A rover's wheel drive is bolted to a body wall of only 2 mm aluminium sheet, and this part stands against the wall's inner face to take the bolts. Taken from the axle's centre on that face, a gearmotor needs a 42.4 mm passage, four M5 screws come through on a 60 mm circle at 45° and reach 10 mm past the face, and a channel welded to the wall leaves 27.5 mm above, below and on one side, with weld beads in its upper and lower corners. The worst load is a 1.7 kN blow on the wheel, 141 mm outside the wall, which levers on a drive flange 72 mm across; the place is dry, and forty are needed a year.

The blow makes 1.7 × 141 = 240 N m at the wall. The two lower screws pull 57 mm below the flange's upper edge, so each carries about 2.1 kN. Sheet of 2 mm would offer two and a half turns of M5.

I use 5052 plate, 8 mm thick, with the threads tapped right through. That is ten turns and, over half the thread's cylinder, 2100 / 63 = 33 MPa in shear. The screws, 10 mm past the face, fill the whole depth.

The plate is 54 mm square and has 0.5 mm to spare in the channel. Its 8 mm corners clear the channel's bends and still leave over 2 mm of metal between corner and screw hole. The upper and lower edges are bevelled 2 mm on the wall side, because the weld beads would otherwise hold the plate off the sheet. It is laser cut, drilled and tapped, then bonded to the wall with epoxy after welding.

The model, in FreeCAD:

```python
"""Axle doubler. Bonded to the body wall's inner face, in the end of the welded channel; it takes the drive's screws. Its bevels clear the channel's weld.
The origin is on the axle's centre, in the face away from the wall; the wall is at z = 8."""

import math
import FreeCAD as App
import Part
from FreeCAD import Vector

WELD_BEVEL = 2
HOUSING_PCD = 60
WALL_SCREWS = 45
AXLE_DOUBLER, AXLE_DOUBLER_R, AXLE_DOUBLER_T = 54, 8, 8
GEARHEAD_D = 42
WALL_HOLE = GEARHEAD_D + 0.4


def bolt_circle(pcd, count, start=45):
    return [(pcd / 2 * math.cos(a), pcd / 2 * math.sin(a)) for a in (math.radians(start + 360 * k / count) for k in range(count))]


half = AXLE_DOUBLER / 2
plate = Part.makeBox(AXLE_DOUBLER, AXLE_DOUBLER, AXLE_DOUBLER_T, Vector(-half, -half, 0))
corners = [e for e in plate.Edges if e.BoundBox.ZLength > AXLE_DOUBLER_T / 2]
plate = plate.makeFillet(AXLE_DOUBLER_R, corners)

# Weld bevels, along the two edges parallel to x; the cutters stand 1 mm proud of the plate
cutters = []
for side in (-1, 1):
    points = [
        Vector(-AXLE_DOUBLER, side * (half + 1), AXLE_DOUBLER_T - WELD_BEVEL - 1),
        Vector(-AXLE_DOUBLER, side * (half + 1), AXLE_DOUBLER_T + 1),
        Vector(-AXLE_DOUBLER, side * (half - WELD_BEVEL - 1), AXLE_DOUBLER_T + 1),
    ]
    wedge = Part.Face(Part.makePolygon(points + points[:1]))
    cutters.append(wedge.extrude(Vector(2 * AXLE_DOUBLER, 0, 0)))

cutters.append(Part.makeCylinder(WALL_HOLE / 2, AXLE_DOUBLER_T + 2, Vector(0, 0, -1)))
for x, y in bolt_circle(HOUSING_PCD, 4, WALL_SCREWS):
    cutters.append(Part.makeCylinder(2.5, AXLE_DOUBLER_T + 2, Vector(x, y, -1)))  # M5

for cutter in cutters:
    plate = plate.cut(cutter)

result = plate.removeSplitter()
Part.show(result)
```
